- Frame of a covered linear stage; it bolts to a machine. Sizes in mm from underside (z), centre plane (y) and idler end (x).
- Rail: 12 wide, x 2 to 162, underside at z 11.5, lower edges chamfered 0.3. Its M3 screws pull on a 6 x 3 steel bar lying 1.5 below it.
- Bearing plate: 7.5 thick, centred at x 166.75. Foot 27.92 wide at z 11.5, two M4 screws from below at y ±8. Lugs reach y ±19 from z 39.5 up and bring 565 N along x, either way.
- End plates at x 0 and 204: M4 at y ±16, z 9.5; 3 mm dowels at y ±18.5, z 3.5.
- The carriage leaves y 15.5 to 19.5 free up to z 44, for shielding against dust.
- 6 mm slot nuts below, rows 20 apart; M3 nuts at the sides, z 19.5.
- 1,000 a year; longer versions follow.

Nearly everything here runs the full length, and longer versions are coming, so the base is extruded in 6063-T6, sawn and milled only where it locates something. The section is a U-channel with T-slots below, one slot in each side and one under the rail.

The walls are 2 mm thick, 33 mm apart and 43 mm high, which leaves 1 mm to the carriage all round. Slots 7.46 mm wide hold the 7.5 mm lugs without play. With about 3 mm of height bearing, the stress is 565 / (2 × 2 × 3) = 47 MPa.

The floor is at 13 mm and the rail seat is milled down to 11.5, so its flanks reach past the rail's chamfers. The seat is 12.3 mm wide: the rail is pushed against the -y flank and the other stands clear. The bearing plate's seat, 28 mm wide, is at the same level. Heads of the M4 screws from below sit above the T-slots, so slot nuts can still pass.

The model, in CadQuery:

```python
"""Base."""

import cadquery as cq

STROKE, OVERTRAVEL = 100, 1.5  # at each end, between the rated stroke and the stop
TRAVEL = STROKE + 2 * OVERTRAVEL
CARRIAGE_L = 60
LEAD_IN = 0.3  # chamfer on bores and holes
TIP_R = 0.4  # least corner of an extrusion
M3, M4 = 3, 4
PITCH = {M3: 0.5, M4: 0.7}
CLEAR = {M3: 3.4, M4: 4.5}
COUNTERBORE = {M3: 6.5, M4: 7.5}
RAIL_W = 12
BASE_L, BASE_W, LEDGE_Z = 204, 44, 25
CHANNEL_W, WALL_T, WALL_TOP = 33, 2, 43
FLOOR_Z, FLOOR_W = 13, 27  # beside the seat it stands above the rail's chamfers, and locates the rail
SEAT_Z = 11.5  # milled seat of rail and bearing plate
SEAT_PLAY = 0.3  # the rail bears with its datum side on the -y flank of its seat; the other flank stands clear
RAIL_SEAT_W, SEAT_Y = RAIL_W + SEAT_PLAY, SEAT_PLAY / 2
PLATE_SEAT_L, PLATE_SEAT_W, SEAT_R = 18, 28, 4.5  # its flanks locate the bearing plate in line with the rail
NUT_SLOT_W, NUT_SLOT_MOUTH = 5.7, 3.4  # side slots for ISO 4032 M3 nuts
SIDE_SLOT_Z, SIDE_SLOT_LIP, SIDE_SLOT_DEPTH = 19.5, 1.2, 3.9
NUT_BAR_W = 6
RAIL_SLOT_W, RAIL_SLOT_LIP, RAIL_SLOT_DEPTH = NUT_BAR_W + 0.5, 1.5, 5.2  # below the seat
FOOT_SLOT_Y, FOOT_SLOT_W, FOOT_SLOT_MOUTH, FOOT_SLOT_LIP, FOOT_SLOT_DEPTH = 10, 10.2, 6.2, 1.8, 5.3
END_SCREWS = [(-16, 9.5), (16, 9.5)]
END_THREAD = 11
PORT_D = M4 - PITCH[M4]
DOWELS = [(-18.5, 3.5), (18.5, 3.5)]  # they locate each end plate
DOWEL_DEPTH = 4.5
DOWEL_PRESS_D = 2.98
SUPPORT_X = TRAVEL + CARRIAGE_L
SUPPORT_T = 7.5
SUPPORT_MIDDLE = SUPPORT_X + SUPPORT_T / 2
LUG_SLOT_W, LUG_SLOT_Z = SUPPORT_T - 0.04, 38.2  # tight, so that each lug bears both ways with no play
SUPPORT_SCREW_Y = 8
SUPPORT_SCREW_Z = FOOT_SLOT_DEPTH + M4  # heads lie above the T-slots


def mirrored(half):
    """A whole outline from the corners (y, z, radius) of its right half."""
    return half + [(-y, z, r) for y, z, r in reversed(half)]


SUPPORT_SCREWS = [(SUPPORT_MIDDLE, side * SUPPORT_SCREW_Y) for side in (-1, 1)]


def base_outline():
    """U-channel with two T-slots below, one in each side and one under the rail."""
    side, inner, wall = BASE_W / 2, CHANNEL_W / 2, CHANNEL_W / 2 + WALL_T

    def t_slot(mouth, width, lip, depth):
        half = [(mouth / 2, 0), (mouth / 2, lip), (width / 2, lip), (width / 2, depth)]
        return [(-u, v) for u, v in half] + half[::-1]

    foot = t_slot(FOOT_SLOT_MOUTH, FOOT_SLOT_W, FOOT_SLOT_LIP, FOOT_SLOT_DEPTH)
    flank = t_slot(NUT_SLOT_MOUTH, NUT_SLOT_W, SIDE_SLOT_LIP, SIDE_SLOT_DEPTH)
    skim = FLOOR_Z - SEAT_Z
    rail = t_slot(NUT_SLOT_MOUTH, RAIL_SLOT_W, RAIL_SLOT_LIP + skim, RAIL_SLOT_DEPTH + skim)[:4]
    return mirrored([
        *[(FOOT_SLOT_Y + u, v, TIP_R) for u, v in foot], (side, 0, 1),
        *[(side - v, SIDE_SLOT_Z + u, TIP_R) for u, v in flank], (side, LEDGE_Z, 0.8), (wall, LEDGE_Z, 1.5),
        (wall, WALL_TOP, 0.9), (inner, WALL_TOP, 0.9), (inner, FLOOR_Z + inner - FLOOR_W / 2, 1), (FLOOR_W / 2, FLOOR_Z, TIP_R),
        *[(-u, FLOOR_Z - v, TIP_R) for u, v in rail]])


def profile(outline):
    """A sketch from corners with their radii."""
    sketch = cq.Sketch().face(cq.Wire.makePolygon([cq.Vector(u, v, 0) for u, v, _ in outline], close=True))
    for radius in sorted({r for _, _, r in outline if r}):
        corners = [cq.Vector(u, v, 0) for u, v, r in outline if r == radius]
        sketch = (
            sketch.reset()
            .vertices()
            .filter(lambda vertex: any((vertex.Center() - c).Length < 1e-6 for c in corners))
            .fillet(radius)
        )
    return sketch.reset()


base = cq.Workplane("YZ").placeSketch(profile(base_outline())).extrude(BASE_L)

# screw ports
base = base.cut(cq.Workplane("YZ").pushPoints(END_SCREWS).circle(PORT_D / 2).extrude(BASE_L))

# one level for rail and bearing plate
rail_seat = cq.Workplane("XY", origin=(0, SEAT_Y, SEAT_Z)).box(
    BASE_L, RAIL_SEAT_W, WALL_TOP - SEAT_Z, centered=(False, True, False)
)
plate_seat = (
    cq.Workplane("XY", origin=(SUPPORT_MIDDLE, 0, SEAT_Z))
    .rect(PLATE_SEAT_L, PLATE_SEAT_W)
    .extrude(WALL_TOP - SEAT_Z)
    .edges("|Z")
    .fillet(SEAT_R)
)
base = base.cut(rail_seat.union(plate_seat))

# slots for the bearing plate's lugs
base = base.cut(
    cq.Workplane("XY", origin=(SUPPORT_MIDDLE, 0, LUG_SLOT_Z)).box(
        LUG_SLOT_W, BASE_W, WALL_TOP, centered=(True, True, False)
    )
)

for way, x in ((-1, 0), (1, BASE_L)):
    end = cq.Workplane(cq.Plane(origin=(x, 0, 0), xDir=(0, way, 0), normal=(way, 0, 0)))
    base = base.copyWorkplane(end).pushPoints(END_SCREWS).cskHole(M4, M4 + 2 * LEAD_IN, 90, END_THREAD)
    base = base.copyWorkplane(end).pushPoints(DOWELS).cskHole(
        DOWEL_PRESS_D, DOWEL_PRESS_D + 2 * LEAD_IN, 90, DOWEL_DEPTH
    )

# screws of the bearing plate
base = base.cut(cq.Workplane("XY").pushPoints(SUPPORT_SCREWS).circle(COUNTERBORE[M4] / 2).extrude(SUPPORT_SCREW_Z))
base = base.cut(cq.Workplane("XY").pushPoints(SUPPORT_SCREWS).circle(CLEAR[M4] / 2).extrude(SEAT_Z))

result = base
```
